The propeller blades of a spraying drone fold on a pin. This bearing sits in the eye of a blade.

- The blade root is glass-filled nylon, 6 mm thick, with a plain 13 mm eye.
- The pin is a fixed stainless sleeve, 9.97 mm in diameter.
- A nylon washer lies against each face of the root. It must press on the blade, not on this part.
- At 3,800 rpm the blade pulls with 2.5 kN. It then swings only slightly; it makes its full swing of about 90° by hand, on the ground.
- Play in the bearing must not let the blade's pitch rock by more than about 0.5°.
- No lubrication. Dust and chemical mist are present.
- 1,600 a year, fixed into the blade before assembly.

Glass-filled nylon turning directly on steel would wear its eye oval, and the pitch would wander. A phosphor bronze bush runs on stainless steel without oil and resists corrosion.

I turn it 5.8 mm long, 0.1 mm short of each face of the root, so the washers bear on the blade. On the 10 mm pin the pull gives 2,500 / (10 × 5.8) = 43 MPa, which suits a joint that hardly moves under load. The outside spreads the same pull over the nylon at about 33 MPa.

The bore is 10.02 mm. That leaves 0.05 mm of play on the pin, and 0.05 over 5.8 mm is 0.5° of rocking. The outside is 12.9 mm, which leaves 0.05 mm all round for adhesive. A 0.3 mm chamfer on one end leads it into the eye.

The part in OpenSCAD (millimetres):

```openscad
// Blade bush.

$fn = 96;

ROOT_THICK = 6;
BLADE_PIN = 10;
BLADE_BUSH = 13;

// Bonded in the blade's eye: it spreads the pull and holds the pitch within 0.5 degrees
r = BLADE_BUSH / 2 - 0.05;
bore = BLADE_PIN / 2 + 0.01;
half = ROOT_THICK / 2 - 0.1;

rotate_extrude()
    polygon([[bore, -half], [r, -half], [r, half - 0.3], [r - 0.3, half], [bore, half]]);
```
